A patrol robot's rear axle rocks 5 degrees each way about a lengthwise pivot through its middle, and this part is its beam. Taking that middle as datum, a wheel drive seats at each end, 139 mm out, with six M6 screws on a 102 mm circle (one pair level with the axis), an 87.95 mm spigot 18 mm long and a motor 84 mm across behind it. In front and behind, a hollow pivot pin sits on a flat face 52 mm from the axis, with a flange 72 mm across, a 36 mm pilot and four M6 screws spaced 50 mm along the axle by 30 mm. Two rubber buffers, 50 mm across, end the roll; their faces are 62 mm above the axis and 104 mm to each side. Each wheel carries 250 N at rest, 279 mm out. The axle runs in open spray, and 30 are built a year.

A thick 6061 tube, 116 mm outside and 86 mm inside, takes the motors with 1 mm to spare and leaves metal for all the threads. Bending at the middle is 250 N × 279 mm = 70 N m, or under 1 MPa, so threads and seats set the wall. Both ends have an 88 mm seat, 20 mm deep, for the drives' spigots.

Milled flats front and back, 52 mm from the axis, carry the pivot pins. A 36 mm hole in each locates the pin, and the front one lets the cables through. These flats stop 25 mm short of the ends, because they would otherwise break into the two drive threads level with the axis.

The top is milled flat at 50.5 mm above the axis. Left round, the tube would meet the buffers at about 2 degrees instead of 5. The same flat underneath lets the tube go in either way up.

Black anodising protects it from spray.

CAD program (build123d, mm):

```python
"""Rear axle tube, about its middle; z runs along the axle, and the flats for the buffers face +y and -y."""

import functools
import math
from build123d import *

PITCH = {3: 0.5, 4: 0.7, 5: 0.8, 6: 1, 8: 1.25, 10: 1.5}
TAP_DRILL = {3: 2.5, 4: 3.3, 5: 4.2, 6: 5, 8: 6.8}
HULL_Y = 139
FLANGE_D = 116
FLANGE_PCD = 102
TUBE_D, TUBE_BORE, TUBE_SEAT, TUBE_SEAT_L, TUBE_FLANGE, TUBE_RAMP, TUBE_PORT = 94, 86, 88, 20, 18, 28, 36
TRUNNION_FLAT = 52
TRUNNION_FLAT_L = 228
TRUNNION_HOLES = (50, 30)
BUFFER_FLAT = 50.5
UP, DOWN = (Align.CENTER, Align.CENTER, Align.MIN), (Align.CENTER, Align.CENTER, Align.MAX)


def polar(radius, angle):
    return radius * math.cos(math.radians(angle)), radius * math.sin(math.radians(angle))


def circle_of(diameter, count, start=0):
    return [polar(diameter / 2, start + 360 * k / count) for k in range(count)]


def corners_of(length, width):
    return [(x * length / 2, y * width / 2) for x in (-1, 1) for y in (-1, 1)]


def at(points, z):
    return [Pos(x, y, z) for x, y in points]


def chamfered(shape):
    """The points of a half section, with its chamfers cut."""
    points = []
    for k, corner in enumerate(shape):
        here = Vector(*corner[:2])
        ends = [Vector(*shape[(k + way) % len(shape)][:2]) for way in (-1, 1)]
        cut = [here + (end - here).normalized() * corner[2] for end in ends] if len(corner) > 2 else [here]
        points += [(p.X, p.Y) for p in cut]
    return points


def half_section(shape):
    with BuildSketch(Plane.XZ) as section:
        with BuildLine():
            Polyline(*chamfered(shape), close=True)
        make_face()
    return section.sketch


def drill_depth(d, depth):
    """How deep the tap drill's full diameter goes for a blind thread."""
    return depth + 2.5 * PITCH[d]


@functools.cache
def tapped(d, depth):
    """A blind tapped hole from z = 0 downward."""
    with BuildPart(mode=Mode.PRIVATE) as hole:
        Cylinder(d / 2, depth, align=DOWN)
        Cylinder(TAP_DRILL[d] / 2, drill_depth(d, depth), align=DOWN)
    return hole.part


def tube_shape(half, waisted):
    seat = [(TUBE_BORE / 2, half - TUBE_SEAT_L), (TUBE_SEAT / 2, half - TUBE_SEAT_L), (TUBE_SEAT / 2, half, 0.8)]
    end = [(FLANGE_D / 2, half, 0.5)] + [(FLANGE_D / 2, half - TUBE_FLANGE), (TUBE_D / 2, half - TUBE_FLANGE - TUBE_RAMP)] * waisted
    upper = end[::-1] + seat[::-1]
    return [(r, -z, *c) for r, z, *c in reversed(upper)] + upper


REAR_TUBE_SHAPE = tube_shape(HULL_Y, False)
TUBE_THREAD, TRUNNION_SCREWS = 14, corners_of(*TRUNNION_HOLES)


def tube_threads(half):
    return [Rot(turn, 0, 0) * p for turn in (0, 180) for p in at(circle_of(FLANGE_PCD, 6), half)]


with BuildPart() as tube:
    revolve(half_section(REAR_TUBE_SHAPE), Axis.Z)
    with Locations(*tube_threads(HULL_Y)):
        add(tapped(6, TUBE_THREAD), mode=Mode.SUBTRACT)
    with Locations(*[Rot(turn, 0, 0) * Pos(0, 0, BUFFER_FLAT) for turn in (90, -90)]):
        Box(FLANGE_D, 2 * HULL_Y, 10, align=UP, mode=Mode.SUBTRACT)
    with Locations(*[Rot(0, turn, 0) * Pos(0, 0, TRUNNION_FLAT) for turn in (90, -90)]):
        Box(TRUNNION_FLAT_L, FLANGE_D, 10, align=UP, mode=Mode.SUBTRACT)
        Cylinder(TUBE_PORT / 2, 20, align=DOWN, mode=Mode.SUBTRACT)
        with Locations(*TRUNNION_SCREWS):
            Cylinder(3, 20, align=DOWN, mode=Mode.SUBTRACT)

result = tube.part
```
